On the back of a floating exhibit fish, a small electrical socket and a tow eye need a firm base, because the float is soft foam.

Datum is the socket's axis at the float's top surface. The socket is an M5 panel type fitted from below: a 7.5 mm collar with flats 6 mm apart, 10 mm long, and 9 mm of thread above it. A 2.5 mm nut holds it and the plug screws on above, so the thread needs to stand out by at least 7 mm. The socket must not turn when the plug is tightened, and must drop out downward once its nut is off.

The tow eye is a staple of 1.5 mm wire with legs 5 mm apart, centred 11 mm behind the socket and sunk 11 mm. Its pull is normally below 1 N, but a careless lift by the cord hangs the whole fish on it, about 5 N. Splashed all day. Room in the foam: 30 x 15 mm, 20 deep. Six a year.

Both fittings share one block, so the tow's pull spreads into the foam and never reaches the plug. The block is 24 x 12 with round ends and 12 deep. Its flank gives about 62 × 12 = 740 mm² of glue area, so 5 N is no load at all.

A pocket 8 x 6.1 from below takes the collar. Its long walls sit 0.05 mm off the flats and stop the socket turning. The pocket is open downward, so the socket drops out when its nut is off. The top left above it is 1.5 mm thick, with a 5.2 mm hole; 7.5 mm of thread stands out.

Two 1.6 mm holes run through the full depth for the staple's legs, which are bonded in. They stay 3.7 mm clear of the pocket.

PVC takes up hardly any water and bonds well both to the foam and to the wire. The block is milled from grey plate on a carrier, with 1.6 mm corners in the pocket for the cutter.

The model, in build123d:

```python
"""Socket seat, modelled upside down: z = 0 is the float's top surface, and +z runs down into the foam. The pocket keeps the socket from turning. With its nut off, the socket drops through the float, and the float lifts away."""

from build123d import *

CORNER_R = 1.6  # inside corners of the milled pocket
LEAD_IN = 0.3
GLUE_GAP = 0.1
SEAT_W, SEAT_L, SEAT_TAIL, SEAT_TOP, SEAT_HOLE = 12, 12, 12, 1.5, 5.2  # the seat of socket and tow eye, flush with the float's back
SEAT_POCKET = (8, 6.1)
TOW_X = -11
TOW_WIRE = 1.5
TOW_R = 2.5


def seat_plan(gap=0):
    with BuildSketch() as sketch:
        SlotCenterPoint((-SEAT_TAIL / 2, 0), (0, 0), SEAT_W + gap)
    return sketch.sketch


TOW_HOLES = [(TOW_X + side * TOW_R, 0) for side in (-1, 1)]

with BuildPart() as part:
    extrude(seat_plan(), SEAT_L)
    with BuildSketch(Plane.XY.offset(SEAT_TOP)):
        RectangleRounded(*SEAT_POCKET, CORNER_R)
    extrude(amount=SEAT_L, mode=Mode.SUBTRACT)
    chamfer(part.edges().group_by(Axis.Z)[-1], LEAD_IN)
    Hole(SEAT_HOLE / 2)
    with Locations(*TOW_HOLES):
        Hole((TOW_WIRE + GLUE_GAP) / 2)

result = part.part
```
